This post takes a 1.2 mm line from an upright winch drum and turns it down through a base plate; a drone has one, and one is made a year. The datum is where the line meets the plate's top, with x along the line toward the drum and y toward the drum's axis, which stands at (38, 49). The drum has a radius of 50 mm, its top is at z = 79, and its line bed runs from z = 60.2 to 77. The line arrives at z = 68.6 over a V-groove pulley, 16 mm across, 5 wide and 5 in the bore, which carries it at a radius of 7.5 mm. M3 screws hold the post at (-2, -18) and (40, -18). There is 100 mm of height. The line pulls 35 N, or 390 N in a hard landing, and when slack it must leave neither drum nor pulley.

The pull runs along x, so the post is a slab 44 mm long in that direction and 10 mm thick. In a hard landing 390 x 68.6 = 27 N m bends it with only about 8 MPa. A tapered rib behind stiffens it the thin way.

The pulley overhangs on an M5 axle and then bears 550 N. A boss lengthens the axle's seat to 16.5 mm, and the pressure at its mouth is about 33 MPa, against 48 for PA12. A small land touches only the pulley's inner ring.

Against slack line, a keeper spans the bed and both flanges, 0.6 mm from the drum, and a lip covers the pulley's rim with the same gap; a 1.2 mm line can't pass. The 7 mm foot has slotted holes, so the gap is set with a feeler. In a hard landing the keeper leans on the drum.

Boss, lip, keeper and rib face different ways, so a single piece is best printed.

CAD program (OpenSCAD, mm):

```openscad
// Guide post. x runs along the line's tangent toward the drum, which lies on the +y side.

$fn = 96;
eps = 0.01;

DOCK_T = 4;
RAIL_Z = -157;
RAIL_CLAMP_H = 11;
RAIL_TOP = RAIL_Z + RAIL_CLAMP_H;
DOCK_Z = RAIL_TOP + DOCK_T;
DRUM_X = 13;
DRUM_D = 100;
DRUM_TOP = -63;
BAND_TOP = -65;
BAND_TURNS = 14;
LINE_D = 1.2;
LINE_R = 49;
DROP_X = 75;
PULLEY_D = 16;
PULLEY_R = 7.5;
PULLEY_B = 5;
// M5 axles; only the inner rings touch the lands
PULLEY_HOLE = 5.4;
PULLEY_LAND = 8.5;
GUIDE_BOSS = [12, 16];
WING_T = 7;
GUIDE_XS = [1, 45];
GUIDE_T = 10;
GUIDE_OFF = 3;
GUIDE_SCREWS = [[-2, -18], [40, -18]];
GUIDE_RIB = [9, 6];
LINE_GAP = 0.6;  // keeper to drum and lip to pulley: a slack line can't pass

TANGENT_L = sqrt(pow(DROP_X - DRUM_X, 2) - pow(LINE_R, 2));
BAND_END = BAND_TOP - BAND_TURNS * LINE_D;
BAND_Z = (BAND_TOP + BAND_END) / 2;
GUIDE_PULLEY_Z = BAND_Z - PULLEY_R - DOCK_Z;

near = GUIDE_XS[0];
far = GUIDE_XS[1];
top = DRUM_TOP - DOCK_Z;
rim = PULLEY_D / 2 + LINE_GAP;
keeper = DRUM_D / 2 + LINE_GAP - LINE_R;
back = -GUIDE_OFF - GUIDE_T;

module rounded_rect(size, r) {
    offset(r = r) offset(delta = -r) square(size);
}

module slot(length, width) {
    hull()
        for (s = [-1, 1])
            translate([0, s * (length - width) / 2]) circle(d = width);
}

module wall() {
    translate([near, back, 0])
        linear_extrude(top) rounded_rect([far - near, GUIDE_T], 1.5);
}

module foot() {
    linear_extrude(WING_T)
        difference() {
            translate([GUIDE_SCREWS[0][0] - 5, back - 10])
                rounded_rect([GUIDE_SCREWS[1][0] - GUIDE_SCREWS[0][0] + 10, GUIDE_T + 10], 3);
            for (p = GUIDE_SCREWS)
                translate(p) slot(5, 3.4);  // the keeper's gap is set here, with a feeler
        }
}

// a rib, so that the keeper doesn't give
module rib() {
    translate([(near + far) / 2 - GUIDE_RIB[1] / 2, 0, 0])
        rotate([90, 0, 90])
            linear_extrude(GUIDE_RIB[1])
                polygon([
                    [back - GUIDE_RIB[0], WING_T - 1],
                    [back + 1, WING_T - 1],
                    [back + 1, top - WING_T],
                    [back, top - WING_T],
                    [back - GUIDE_RIB[0], WING_T]
                ]);
}

// the keeper spans both flanges and holds the turns in their bed
module line_keeper() {
    h = 2 * (DRUM_TOP - BAND_TOP) + BAND_TOP - BAND_END;
    translate([TANGENT_L - 11 / 2, -keeper - 2, top - h]) cube([11, 2, h]);
}

// local z runs along the axle, away from the pulley
module on_axle(y) {
    translate([PULLEY_R, y, GUIDE_PULLEY_Z]) rotate([90, 0, 0]) children();
}

// a lip over the pulley's rim
module lip() {
    reach = GUIDE_OFF + PULLEY_B / 2;
    translate([0, 0, -reach])
        linear_extrude(reach + eps)
            intersection() {
                difference() {
                    circle(rim + 1.7);
                    circle(rim);
                }
                polygon([[0, 0], for (a = [115, 170]) 20 * [cos(a), sin(a)]]);
            }
}

difference() {
    union() {
        wall();
        foot();
        rib();
        line_keeper();
        on_axle(-GUIDE_OFF) {
            cylinder(r = rim + 1.7, h = 2);
            lip();
            cylinder(d = GUIDE_BOSS[0], h = GUIDE_BOSS[1]);  // a long seat for the overhung axle
        }
        on_axle(-PULLEY_B / 2) cylinder(d = PULLEY_LAND, h = 2);
    }
    on_axle(-PULLEY_B / 2 + eps)
        cylinder(d = PULLEY_HOLE, h = GUIDE_OFF + GUIDE_BOSS[1] + eps);
}
```
